Design the rod that brings the driver's range lever into the gearbox. It pushes and pulls a selector fork.

All places are from the case's split plane, with the rod pushed fully in. The fork's middle is 27 mm to the right. It has a 16 mm bore, 36 mm long, and a 5 mm cross pin. The left wall guides the rod in a 16 mm bore, from 57 mm out to a lip seal for a 16 mm rod, whose outer face is 98 mm to the left. The lever's clevis has a 10 mm gap and an 8 mm pin, which stands 128 mm to the left.

The rod moves 66 mm outward from here, with about 100 N. Inside there is oil; outside, mud and hose water. 300 a year.

With only 100 N to carry, the seal and the guide set the diameter. The rod is 15.95 mm throughout, 175 mm long, from 138 mm left of the split to 37 mm right. Its inner end stays 8 mm inside the fork.

The outer end is milled to a flat 8 mm thick, which enters the 10 mm clevis with room to swing. The 8 mm pin sits in a slot, 9 mm along the rod and 11 mm across it, since the lever's eye moves on an arc while the rod goes straight. A round 9 mm hole would give 1 mm of play, and over 66 mm of travel that only covers the arc of a lever 545 mm long or more. A shorter one would bind and press the rod sideways against its guide and seal. The slot's 3 mm of play across the rod suits levers from 185 mm, set square to the rod at mid-travel, with the pin 1.5 mm beyond the rod's axis there, as seen from the lever's pivot. The slot's corners have a radius of 3 mm, less than the pin's 4 mm, so the pin bears on a flat side all the way across; in round ends it would wedge. That leaves 1.4 mm of steel beside the slot at its thinnest, ample for 100 N.

The flats are 34 mm long and end 104 mm from the split. That is 6 mm outside the seal with the rod pushed in, and they only move away from there, so the lip always runs on a full round.

A 5 mm hole across the other end takes the fork's pin. I use C45 bar, turned, milled and cross drilled, then nitrocarburised and oxidised, polished where the lip runs, and oxidised again. Blackening would add no thickness to the sliding fit, but it hardly stops rust. With the rod drawn out, up to 66 mm of the surface that runs under the lip stands in mud and hose water, and rust there would wear the lip until it leaks. Nitrocarburising adds about 0.01 mm to the diameter, which leaves 0.04 mm of the 0.05 mm of play in the guide.

CAD program (CadQuery, mm):

```python
"""Shift rod."""

import cadquery as cq

SIDES = (-1, 1)

FROM_BASE = (True, True, False)
WALL = 8
CASE_DEEP = 80
FLOOR = CASE_DEEP - WALL
POCKET_AT = {-1: FLOOR, 1: 81}
RAIL_D = 16
GEAR_W = 15
GEAR_GAP = 1
SLIDING_AT = {name: POCKET_AT[1] - k * (GEAR_W + GEAR_GAP) for k, name in enumerate(("middle", "high", "low"), 1)}  # the teeth's left ends
GROOVE_OFF = 6
RANGE_FORK_AT = SLIDING_AT["low"] - GROOVE_OFF
ROD_EYE_END = -138
ROD_FLAT_L = 34
ROD_FLAT_T = 8
ROD_EYE = (11, 9, 3)  # a slot, for the arc of the lever's 8 mm pin: across the rod, along it, radius of its corners
ROD_EYE_IN = 10
ROD_PIN_D = 5
ROD_END = RANGE_FORK_AT + 10
SLIDING_D = RAIL_D - 0.05  # as turned; nitrocarburising adds about 0.01

rod = (
    cq.Workplane("XY", origin=(0, 0, ROD_EYE_END))
    .circle(SLIDING_D / 2)
    .extrude(ROD_END - ROD_EYE_END)
    .edges("%CIRCLE")
    .chamfer(1.5)
)

flats = (
    cq.Workplane("XY", origin=(0, 0, ROD_EYE_END))
    .pushPoints([(s * (ROD_FLAT_T + RAIL_D) / 2, 0) for s in SIDES])
    .box(RAIL_D, RAIL_D, ROD_FLAT_L, centered=FROM_BASE)
)

across, along, corner = ROD_EYE
eye = (
    cq.Workplane("XY", origin=(0, 0, ROD_EYE_END + ROD_EYE_IN))
    .box(2 * RAIL_D, across, along)
    .edges("|X")
    .fillet(corner)
)

pin_hole = (
    cq.Workplane("YZ", origin=(0, 0, RANGE_FORK_AT))
    .circle(ROD_PIN_D / 2)
    .extrude(RAIL_D, both=True)
)

result = rod.cut(flats).cut(eye).cut(pin_hole)
```
